Moving end plate of a fuel cell stack: it passes the spring load to the cells, insulates them and holds both hydrogen ports.

- Datum: centre of the cell face; x across, y down, z away from the cells.
- Springs: three flat packs at x = −104, 0, 104, inner face at z = 23. Each bears with 2 kN along y = 0 and bends toward the plate at its ends.
- Cells: 304 x 68 with ears 20 x 31 at (+x, +y) and (−x, −y). A live 2 mm copper sheet, the collector, lies between, 1.5 inside that outline, with windows 16.5 wide round the ports. Only its tab leaves the outline, at (+x, −y): it reaches x = 182 between y = −32.5 and 0, and its root fills the corner beside the ear, up to y = 5.
- Ports at (−157, −15.5) and (157, 24.5): steel bushes, 13 in diameter, in 10 mm of depth. An O-ring 7 x 2.5 lies in front of each and must be held in place.
- Sleeved rods, 5.6 thick, at x = −104, 0, 104 and y = ±43.
- Dowels, 3 thick, at (−166.5, −26) and (166.5, 11); the plate slides on them by 0.5.
- Customer's mounting: four M5 heat-set inserts, 254 x 86 apart, holes 6.4.
- 75 °C; height at most 115; 2,000 a year.

Each spring pack presses on a line, while the cells need an even load over 68 mm of height. So the back is shaped like a roof: 14 mm deep at its edges and 23 mm at a ridge 2.4 mm wide, deepest where the bending is greatest. The slopes also leave room for the springs' ends.

Injection-moulded PPS with glass fibre insulates and allows this ribbing in one piece. Pockets from outside leave thin ribs and a closed 3 mm floor toward the cells.

Flanges, 268 x 104 mm, let the rods pass in 8 mm holes, wide enough for the plate to move, and carry the inserts in 12 mm bosses. The port bosses are 18 mm in diameter and 10 mm high, braced to the back.

Round each O-ring stands a spigot, 14.5 mm outside and 12 mm inside. It holds the ring and keeps the steel bush from the copper, with 1 mm to the window. Spigots and edge lip are 1.7 mm high, so the 2 mm copper carries the clamp load.

The model, in FreeCAD:

```python
"""Spring end plate. Cell face on z = 0; the back is ribbed and carries the gas ports and the springs' ridge."""

import math
import FreeCAD as App
import Part
from FreeCAD import Vector

HEIGHT = 104  # over the end plates' flanges
MID = HEIGHT / 2
DRAFT = 1
SLOPE = math.tan(math.radians(DRAFT))
CELL_W, CELL_H, CELL_R = 304, 68, 6
EAR_W, EAR_H, EAR_ROOT_R = 20, 31, 5
PORT_X, PORT_Y = 157, (CELL_H - EAR_H) / 2
INLET_DROP, OUTLET_DROP = 3, 6  # under the manifolds' middle: the outlet runs level from the floor, under the lowest fuel groove, and drains it
DOWEL_X, DOWEL_RISE = 166.5, 7.5  # both lie over their ears' middle, so that no layer goes on turned round
DOWEL_HOLE = 3.2
END_SLOT = 5.2
ORING_BORE, ORING_CORD = 7, 2.5  # between bush and last plate, which the collector holds 2 apart
TAB_END = 182
LIP_W, LIP_H = 1, 1.7  # lips and spigots stop short of the graphite, so that the clamp load passes through the collector
SPIGOT_D = 14.5  # it holds the port's O-ring, and insulates the bush from the collector
ROD_PITCH, ROD_SPAN = 104, 86
FLANGE_W = 268
FLANGE_R = 4
EDGE_R = 0.8
WALL, RIB, CORE_R, FLOOR_R = 3, 2, 1.5, 0.8
CORE_COLUMNS, CORE_PITCH = 14, ROD_PITCH / 5  # a rib stands under each pair of rods
LEDGE_T, FLANGE_T, EAR_T = 2, 5, 6
BACK_W, BACK_T, BACK_R = 294, 14, 4
BACK_RIB, BACK_CORE_H = 1.5, 14.4
RIM, TRAY_R = 1.5, 1  # round the cored ears and along the flanges
RIDGE_W, RIDGE_H = 2.4, 9  # the back rises like a roof to the leaf springs' fulcrum
PORT_BOSS_D, PORT_BOSS_T = 18, 10
BRACE_T = 9  # ribs that tie the bosses to the back
INSERT_SPAN, INSERT_HOLE, INSERT_BOSS_D = 254, 6.4, 12
SPRING_ROD_HOLE = 8
KEY_SPAN, KEY_W, KEY_H = 60, 3, 2.5
EJECTOR_X, EJECTOR_D, EJECTOR_DEPTH = (14, 91, 116), 6, 0.2
BUSH_HOLE = 12.9
ROD_X = (-ROD_PITCH, 0, ROD_PITCH)
RODS = [(x, side * ROD_SPAN / 2) for side in (1, -1) for x in ROD_X]
INSERTS = [(way * INSERT_SPAN / 2, side * ROD_SPAN / 2) for side in (1, -1) for way in (-1, 1)]
MANIFOLDS = [(-PORT_X, PORT_Y), (PORT_X, -PORT_Y)]  # the inlet is high, the outlet low, so that water drains
FITTINGS = [(x, up - drop) for (x, up), drop in zip(MANIFOLDS, (INLET_DROP, OUTLET_DROP))]
SPIGOTS = [(x, -up) for x, up in FITTINGS]  # the same on a plate
DOWELS = [(-DOWEL_X, DOWEL_RISE + PORT_Y), (DOWEL_X, DOWEL_RISE - PORT_Y)]


def rounded_polygon(corners):
    """A polygon from corners (x, y, radius), counter-clockwise.

    It is a list of arcs (x, y, radius, start, end), joined by tangent lines; a hollow arc's radius is negative.
    """
    arcs = []
    for i, (x, y, radius) in enumerate(corners):
        before, after = corners[i - 1], corners[(i + 1) % len(corners)]
        start = math.atan2(y - before[1], x - before[0]) - math.pi / 2
        end = math.atan2(after[1] - y, after[0] - x) - math.pi / 2
        turn = math.remainder(end - start, 2 * math.pi)
        end = start + turn
        r = math.copysign(radius, turn)
        arcs.append((x - r * (math.cos(start) + math.cos(end)), y - r * (math.sin(start) + math.sin(end)), r, start, end))
    return arcs


def rounded_rectangle(width, height, radius):
    x, y = width / 2, height / 2
    return rounded_polygon([(-x, -y, radius), (x, -y, radius), (x, y, radius), (-x, y, radius)])


def drawn_in(arcs, inset):
    return [(x, y, r - inset, start, end) for x, y, r, start, end in arcs]


def wire(arcs, z=0.0):
    spans = [
        [Vector(x + r * math.cos(a), y + r * math.sin(a), z) for a in (start, (start + end) / 2, end)]
        for x, y, r, start, end in arcs
    ]
    edges = []
    for i, span in enumerate(spans):
        edges.append(Part.Arc(*span).toShape())
        following = spans[(i + 1) % len(spans)][0]
        if span[2].distanceToPoint(following) > 1e-6:
            edges.append(Part.LineSegment(span[2], following).toShape())
    return Part.Wire(edges)


def prism(arcs, height):
    return Part.Face(wire(arcs)).extrude(Vector(0, 0, height))


def cell_outline(inset=0.0):
    """The cell's outline, drawn in by inset."""
    side, ear = CELL_W / 2, CELL_W / 2 + EAR_W
    top, root = CELL_H / 2, CELL_H / 2 - EAR_H
    half = [(side, root, EAR_ROOT_R), (ear, root, CELL_R), (ear, top, CELL_R), (-side, top, CELL_R)]
    return drawn_in(rounded_polygon([(way * x, way * y, r) for way in (1, -1) for x, y, r in half]), inset)


def tapered(arcs, height, slope=SLOPE):
    """A form that starts at z = 0 and narrows by the slope, upward or, with a negative height, downward."""
    far = drawn_in(arcs, abs(height) * slope)
    return Part.makeLoft([wire(arcs), wire(far, height)], True, True)


def tapered_block(x, y, width, length, height, slope=SLOPE):
    """The same with sharp corners, from the low corner (x, y)."""
    ends = []
    for inset, z in ((0, 0), (abs(height) * slope, height)):
        x1, x2, y1, y2 = x + inset, x + width - inset, y + inset, y + length - inset
        ends.append(Part.makePolygon([Vector(x1, y1, z), Vector(x2, y1, z), Vector(x2, y2, z), Vector(x1, y2, z), Vector(x1, y1, z)]))
    return Part.makeLoft(ends, True, True)


def drafted(arcs, height, radius):
    """A moulded form that starts at z = 0, narrows by the draft and is rounded at its far end."""
    form = tapered(arcs, height)
    return form.makeFillet(radius, [e for e in form.Edges if abs(e.CenterOfMass.z - height) < 1e-3])


def core(arcs, depth):
    """It reaches down from z = 0."""
    return drafted(arcs, -depth, FLOOR_R)


def box_core(width, height, depth):
    return core(rounded_rectangle(width, height, CORE_R), depth)


def footed(arcs, height):
    """A low pad or step on z = 0 whose root is blended into the face above it."""
    pad = prism(arcs, height)
    box = pad.BoundBox
    base = Part.makeBox(box.XLength + 2 * WALL, box.YLength + 2 * WALL, WALL, Vector(box.XMin - WALL, box.YMin - WALL, height))
    box.enlarge(WALL / 2)
    pad = pad.fuse(base)
    root = [e for e in pad.Edges if abs(e.CenterOfMass.z - height) < 1e-3 and box.isInside(e.CenterOfMass)]
    return pad.makeFillet(FLOOR_R, root).cut(base)


def boss(diameter, height, floor):
    """It starts at z = 0 and is blended into the floor that it stands in."""
    post = Part.makeCone(diameter / 2, diameter / 2 - height * SLOPE, height)
    post = post.fuse(Part.makeCylinder(diameter / 2 + FLOOR_R, floor)).removeSplitter()
    top = [e for e in post.Edges if abs(e.CenterOfMass.z - height) < 1e-3]
    root = [e for e in post.Edges if abs(e.CenterOfMass.z - floor) < 1e-3 and e.Curve.Radius < diameter / 2]
    return post.makeFillet(EDGE_R, top + root)


def spigot(x, y):
    """A low round wall on the cell face, toward the cells."""
    outer, inner, narrowing = SPIGOT_D / 2, ORING_BORE / 2 + ORING_CORD, LIP_H * SLOPE
    at, down = Vector(x, y, 0), Vector(0, 0, -1)
    wall = Part.makeCone(outer, outer - narrowing, LIP_H, at, down)
    return wall.cut(Part.makeCone(inner, inner + narrowing, LIP_H, at, down))


def lip():
    """It runs round the collector, and is open where the tab leaves."""
    band = tapered(cell_outline(), -LIP_H).cut(tapered(cell_outline(LIP_W), -LIP_H, -SLOPE))
    opening = tapered_block(CELL_W / 2 - CELL_R, CELL_R - EAR_H - CELL_H / 2, 2 * EAR_W, CELL_H, -LIP_H, -SLOPE)
    return band.cut(opening)


def ear_tray():
    """The outline of the right ear's tray, with the strip that runs on beside the back."""
    arcs = cell_outline(RIM)
    root, low, top = arcs[:3]
    x, y, r = arcs[-1][:3]
    blend_x = BACK_W / 2 - (EAR_T - LEDGE_T) * SLOPE + TRAY_R
    blend_y = y - math.sqrt((r - TRAY_R) ** 2 - (blend_x - x) ** 2)
    turn = math.atan2(blend_y - y, blend_x - x)
    return [
        (blend_x, blend_y, TRAY_R, -math.pi, turn),
        (x, y, r, turn, 0),
        root,
        low,
        top,
        (blend_x, CELL_H / 2 - RIM - TRAY_R, TRAY_R, math.pi / 2, math.pi),
    ]


parting = Vector(0, 0, LEDGE_T)
pad = footed(rounded_rectangle(FLANGE_W - 2 * RIM, CELL_H, CORE_R), LEDGE_T)
key = footed(rounded_rectangle(KEY_W, 2 * KEY_H, EDGE_R), LEDGE_T)
keys = [key.translated(Vector(way * KEY_SPAN / 2, side * CELL_H / 2, 0)) for way in (1, -1) for side in (1, -1)]
plate = prism(cell_outline(), LEDGE_T).fuse(pad).removeSplitter()
plate = plate.fuse(keys).removeSplitter()
plate = plate.fuse(drafted(cell_outline(), EAR_T - LEDGE_T, EDGE_R).translated(parting)).removeSplitter()
plate = plate.fuse(drafted(rounded_rectangle(FLANGE_W, HEIGHT, FLANGE_R), FLANGE_T, EDGE_R).translated(parting)).removeSplitter()

# The back's ridge runs under all three spring packs; its gabled ribs spread their load over the cells' height
half = [(CELL_H / 2, 0), (CELL_H / 2, BACK_T), (RIDGE_W / 2, BACK_T + RIDGE_H)]
gable = [Vector(-CELL_W, y, z) for y, z in half + [(-y, z) for y, z in reversed(half)]]
roof = Part.Face(Part.makePolygon(gable + gable[:1])).extrude(Vector(2 * CELL_W, 0, 0))
back = tapered(rounded_rectangle(BACK_W, CELL_H, BACK_R), BACK_T + RIDGE_H).translated(parting).common(roof)
back = back.makeFillet(EDGE_R, [e for e in back.Edges if e.CenterOfMass.z > BACK_T and e.Length < BACK_W - BACK_R])
plate = plate.fuse(back).removeSplitter()

# Ears and flanges are cored to shallow trays, right up to the back; the bosses stand in them
tray = core(ear_tray(), EAR_T - WALL).translated(Vector(0, 0, EAR_T))
plate = plate.cut([tray, tray.rotated(Vector(0, 0, 0), Vector(0, 0, 1), 180)])
inner, outer = CELL_H / 2 - FLANGE_T * SLOPE, MID - RIM
tray = box_core(FLANGE_W - 2 * WALL, outer - inner, FLANGE_T - WALL)
plate = plate.cut([tray.translated(Vector(0, side * (outer + inner) / 2, LEDGE_T + FLANGE_T)) for side in (1, -1)])
plate = plate.removeSplitter()

insert_boss = boss(INSERT_BOSS_D, BACK_T - LEDGE_T, WALL)
plate = plate.fuse([insert_boss.translated(Vector(x, y, LEDGE_T)) for x, y in INSERTS]).removeSplitter()
port_boss = boss(PORT_BOSS_D, PORT_BOSS_T - LEDGE_T, WALL - LEDGE_T)
depth = CELL_H - EDGE_R / 2
within = Part.makeBox(2 * TAB_END, depth, PORT_BOSS_T, Vector(-TAB_END, -depth / 2, 0))  # the outlet's blend ends inside the rim
plate = plate.fuse([port_boss.translated(Vector(x, y, LEDGE_T)).common(within) for x, y in SPIGOTS]).removeSplitter()

braces = [tapered_block(way * INSERT_SPAN / 2 - RIB / 2, -ROD_SPAN / 2, RIB, ROD_SPAN, BRACE_T - LEDGE_T) for way in (1, -1)]
for x, y in SPIGOTS:
    braces.append(tapered_block(min(x, x - math.copysign(EAR_W, x)), y - RIB / 2, EAR_W, RIB, BRACE_T - LEDGE_T))
plate = plate.fuse([brace.translated(parting) for brace in braces]).removeSplitter()

# Flanges: holes for rods and inserts, and the ejectors' marks
holes = [
    Part.makeCone(EJECTOR_D / 2 + EJECTOR_DEPTH, EJECTOR_D / 2, EJECTOR_DEPTH, Vector(way * x, side * ROD_SPAN / 2, LEDGE_T))
    for x in EJECTOR_X for way in (1, -1) for side in (1, -1)
]
holes += [Part.makeCylinder(SPRING_ROD_HOLE / 2, BACK_T + RIDGE_H, Vector(x, y, 0)) for x, y in RODS]
holes += [Part.makeCylinder(INSERT_HOLE / 2, BACK_T + RIDGE_H, Vector(x, y, 0)) for x, y in INSERTS]
plate = plate.cut(holes)

# Ears: each bush ends flush with the cell face, as the floor of the gland in its spigot; the plate slides on the dowels
plate = plate.fuse([spigot(x, y) for x, y in SPIGOTS])
holes = [Part.makeCylinder(BUSH_HOLE / 2, PORT_BOSS_T, Vector(x, y, 0)) for x, y in SPIGOTS]
inlet, outlet = [Vector(x, -up, 0) for x, up in DOWELS]
holes.append(prism(rounded_rectangle(END_SLOT, DOWEL_HOLE, DOWEL_HOLE / 2), EAR_T).translated(inlet))
holes.append(Part.makeCylinder(DOWEL_HOLE / 2, EAR_T, outlet))
plate = plate.cut(holes).fuse(lip()).removeSplitter()

# Coring of the back
back_core = box_core(CORE_PITCH - BACK_RIB, BACK_CORE_H, BACK_T + RIDGE_H - WALL)
cores = []
for side in (1, -1):
    for row in (1, -1):
        y = side * (RIDGE_W + 2 * BACK_CORE_H + BACK_RIB) / 2 + row * (BACK_CORE_H + BACK_RIB) / 2
        for column in range(CORE_COLUMNS):
            x = (column - (CORE_COLUMNS - 1) / 2) * CORE_PITCH
            cores.append(back_core.translated(Vector(x, y, BACK_T + RIDGE_H)))
plate = plate.cut(cores)

result = plate.removeSplitter()
Part.show(result)
```
